- Joins two neighbouring AA cells in series, at one end wall of a toy's battery bay.
- Datum: the contact's lower edge. The cells' axes lie 7.9 mm above it and 15.4 mm apart.
- One cell shows its plus. The other shows its minus, and a coil spring (5 mm outside, 0.5 mm wire) stands between it and the contact. The spring is to be soldered on and must sit central.
- Each cell presses with 4.9 N. The moulded wall behind backs the contact.
- The bay's ceiling is 15.4 mm above the datum, with rounded corners of 0.9 mm. Its roof is 1.6 mm thick, and may be slotted midway between the cells.
- It must stay put when cells are changed.
- Carries up to 0.8 A, indoors.
- 120,000 a year.

The contact has to conduct, take solder and stay in its place, while the wall behind carries the force. Nickel-plated DC01 strip of 0.3 mm does that, and at 120,000 a year it is stamped.

The plate is 29.4 mm wide, which is the cells' pitch plus 14 mm, and 14.4 mm high. Its top edge thus ends 1 mm under the ceiling, clear of the rounded corners.

Two identical buttons are pressed out 0.9 mm on the cells' axes. One reaches the plus. The other centres the spring: its foot is 3.9 mm across, and the spring is 4 mm inside. With both alike, the plate works at either end of the bay.

A 3 mm tab rises from the middle through the roof and is folded down on it over a 0.7 mm radius. Its 4 mm flat stops the plate from dropping out with the cells. The tab has a 1.5 mm hole.

The part in FreeCAD (millimetres):

```python
"""Bridge contact."""

import math
import FreeCAD as App
import Part
from FreeCAD import Vector

ROOF_Z = 31
CELL_PITCH = 15.4
CELL_Z = 21.9
CONTACT_T, CONTACT_W, CONTACT_H, CONTACT_Z, CONTACT_CORNER, BUTTON_D, BUTTON_H = 0.3, 14, 14.4, 14, 0.8, 2.1, 0.9
TAB_W, TAB_L, TAB_R, TAB_HOLE, TAB_HOLE_IN = 3, 4, 0.7, 1.5, 1.6
TAB_RISE = ROOF_Z - TAB_R - CONTACT_Z


def sin(degrees):
    return math.sin(math.radians(degrees))


def cos(degrees):
    return math.cos(math.radians(degrees))


def tan(degrees):
    return math.tan(math.radians(degrees))


def boss(at, root, tip, d, draft):
    """A round post or core pin along z, d across at its tip and wider at its root."""
    length = abs(tip - root)
    return Part.makeCone(d / 2 + length * tan(draft), d / 2, length, Vector(*at, root), Vector(0, 0, tip - root))


def bend_point(radius, angle):
    """A point on the tab's bend, angle degrees on from the flat plate."""
    return Vector(-TAB_W / 2, TAB_RISE + radius * sin(angle), CONTACT_T + TAB_R - radius * cos(angle))


BRIDGE_BUTTONS = [-CELL_PITCH / 2, CELL_PITCH / 2]
buttons = BRIDGE_BUTTONS

width = max(buttons) - min(buttons) + CONTACT_W
plate = Part.makeBox(width, CONTACT_H, CONTACT_T, Vector(-width / 2, 0, 0))
corners = [e for e in plate.Edges if abs(e.BoundBox.ZLength - CONTACT_T) < 0.01]
plate = plate.makeFillet(CONTACT_CORNER, corners)

# The tab runs on from the middle of the plate and bends up
inner, outer = TAB_R, TAB_R + CONTACT_T
tab_start = CONTACT_H / 2
tab_end = CONTACT_T + TAB_R + TAB_L
p1 = Vector(-TAB_W / 2, tab_start, 0)
p2 = Vector(-TAB_W / 2, TAB_RISE + outer, tab_end)
p3 = Vector(-TAB_W / 2, TAB_RISE + inner, tab_end)
p4 = Vector(-TAB_W / 2, tab_start, CONTACT_T)
section = Part.Wire([
    Part.LineSegment(p1, bend_point(outer, 0)).toShape(),
    Part.Arc(bend_point(outer, 0), bend_point(outer, 45), bend_point(outer, 90)).toShape(),
    Part.LineSegment(bend_point(outer, 90), p2).toShape(),
    Part.LineSegment(p2, p3).toShape(),
    Part.LineSegment(p3, bend_point(inner, 90)).toShape(),
    Part.Arc(bend_point(inner, 90), bend_point(inner, 45), bend_point(inner, 0)).toShape(),
    Part.LineSegment(bend_point(inner, 0), p4).toShape(),
    Part.LineSegment(p4, p1).toShape(),
])
tab = Part.Face(section).extrude(Vector(TAB_W, 0, 0))
plate = plate.fuse(tab).removeSplitter()

for x in buttons:
    plate = plate.fuse(boss((x, CELL_Z - CONTACT_Z), CONTACT_T, CONTACT_T + BUTTON_H, BUTTON_D, 45))
    plate = plate.cut(boss((x, CELL_Z - CONTACT_Z), 0, BUTTON_H, BUTTON_D, 45))

hole = Part.makeCylinder(TAB_HOLE / 2, 1, Vector(0, TAB_RISE + TAB_R - 0.5, tab_end - TAB_HOLE_IN), Vector(0, 1, 0))
plate = plate.cut(hole)

result = plate.removeSplitter()
Part.show(result)
```
